Four clips hold the glass front of an outdoor lamp against its soft seal; with 60,000 lamps a year that makes 240,000. Datum: the screw's axis and the face of the lamp's rim, in mm.

- The rim has a pocket 7.8 x 23.4 and 3 deep, its long centreline 1.3 outward of the screw. Its walls lean 4 degrees and its floor has a 0.8 corner radius.
- The wall between pocket and glass has a notch, 12.3 wide and as deep as the pocket, centred on the screw. Its sides lean 4 degrees too.
- The glass starts 5.5 inward of the screw, its front 1 below the rim. Lap it by at least 3. The light window begins 21.6 inward.
- The seal pushes the glass outward with 45 N at each clip.
- Screw: M3 x 8, head 5.6 across, into a hole in the pocket's floor.
- Tightening must not be able to crack the glass. Rain, sun and frost.

The glass must be held at a set height, whatever the screw's torque. So the clip has a foot that bottoms on the pocket's floor, and a tongue whose underside is then exactly level with the glass, 2 mm higher.

It is moulded in PA6-GF30, which puts no bare metal on the glass. The foot, 7 x 22, fills the pocket closely enough to stop the clip turning; its lower edges are chamfered 0.6 to clear the floor's radius. A round heel under the screw reaches into the notch. The inner corners between tongue and foot have fillets of only 0.6, which clear the notch's bare corners by 0.2 and leave room for the rim's paint. The 1.2 of the foot's outer corners would foul them by 0.03 even before paint, and the foot might not bottom.

The tongue is 11.5 wide, 3.5 thick and reaches 10 from the screw, a lap of 4.5. With all 45 N at its tip, the section beside the heel sees 45 x 6 / 23.5 = 11 MPa, low enough for years of load.

Two recesses from below keep the walls near 2 mm. A 7 mm counterbore takes the screw head.

The model, in OpenSCAD:

```openscad
// Clip. Its origin is on the screw's axis, in the face of the rim; the tongue points to -x.

$fn = 96;
eps = 0.01;

WIDTH = 192;
POCKET_OUT = 1.8; // insets from the outline
POCKET_IN = 9.6;
POCKET_DEPTH = 3;
GLASS_FRONT = 1;
CLIP_X = 89;
CLIP_W = 7;
CLIP_L = 22; // the pocket leaves room at each end for the stub of the gate
CLIP_PROUD = 2.5;
CLIP_SEAT = 0.5;
TONGUE_W = 11.5;
TONGUE_REACH = 10;
HEEL = 4;

body_x = WIDTH / 2 - (POCKET_OUT + POCKET_IN) / 2 - CLIP_X;
x0 = body_x - CLIP_W / 2;

slope = 2;
inner_r = 0.6; // the inner corners, which must clear the notch's
body_r = 1.2;
tongue_r = 4;
top_r = 0.6;

// the foot that bottoms in the pocket
foot_h = POCKET_DEPTH - GLASS_FRONT;
chamfer = 0.6; // clears the fillet round the pocket's floor
chamfer_h = chamfer * cos(slope);
floor_inset = foot_h * tan(slope) + chamfer;
side_inset = (foot_h - chamfer_h) * tan(slope);

// Profiles of the sides, from the bottom up, as [inset from the outline, z].
top_inset = (GLASS_FRONT + CLIP_PROUD - top_r) * tan(slope) + top_r / cos(slope);
arc_steps = 24;
upper_side = [
    [0, -GLASS_FRONT],
    for (i = [0:arc_steps])
        let (a = slope + (90 - slope) * i / arc_steps)
            [top_inset - top_r * cos(a), CLIP_PROUD - top_r * (1 - sin(a))]
];
full_side = concat(
    [[floor_inset, -POCKET_DEPTH], [side_inset, chamfer_h - POCKET_DEPTH]],
    upper_side
);

// A round post of radius r, its side drawn in by the profile.
module post(r, side) {
    rotate_extrude()
        polygon(concat(
            [[0, side[0][1]]],
            [for (p = side) [r - p[0], p[1]]],
            [[0, side[len(side) - 1][1]]]
        ));
}

module body() {
    hull()
        for (x = [-1, 1], y = [-1, 1])
            translate([body_x + x * (CLIP_W / 2 - body_r), y * (CLIP_L / 2 - body_r), 0])
                post(body_r, full_side);
}

// The tongue runs on into the body.
module tongue() {
    hull()
        for (x = [tongue_r - TONGUE_REACH, 0], y = [-1, 1])
            translate([x, y * (TONGUE_W / 2 - tongue_r), 0])
                post(tongue_r, upper_side);
}

// The fillet between the tongue's side and the body, at +y.
module inner_corner() {
    size = inner_r + 1;
    translate([x0 - inner_r, TONGUE_W / 2 + inner_r, 0])
        difference() {
            translate([eps, -size, -GLASS_FRONT])
                cube([size - eps, size - eps, GLASS_FRONT + CLIP_PROUD]);
            rotate_extrude()
                polygon(concat(
                    [[0, -GLASS_FRONT - eps], [inner_r, -GLASS_FRONT - eps]],
                    [for (p = upper_side) [inner_r + p[0], p[1]]],
                    [[inner_r + top_inset, CLIP_PROUD + eps], [0, CLIP_PROUD + eps]]
                ));
        }
}

module core(w = 3.4, l = 4.6, h = 3.5, r = 1) {
    hull()
        for (x = [-1, 1], y = [-1, 1])
            translate([x * (w / 2 - r), y * (l / 2 - r), -eps])
                cylinder(h = h + eps, r1 = r + eps * tan(slope), r2 = r - h * tan(slope));
}

difference() {
    union() {
        body();
        tongue();
        for (s = [0, 1])
            mirror([0, s, 0])
                inner_corner();
        post(HEEL, full_side); // the heel, under the tongue
    }

    // cored from below
    for (y = [-7, 7])
        translate([body_x, y, -POCKET_DEPTH])
            core();

    // the screw's hole and the seat of its head
    translate([0, 0, -POCKET_DEPTH - eps])
        cylinder(h = POCKET_DEPTH + CLIP_PROUD + 2 * eps, r = 1.6);
    translate([0, 0, CLIP_SEAT])
        cylinder(h = CLIP_PROUD - CLIP_SEAT + eps, r = 3.5);
}
```
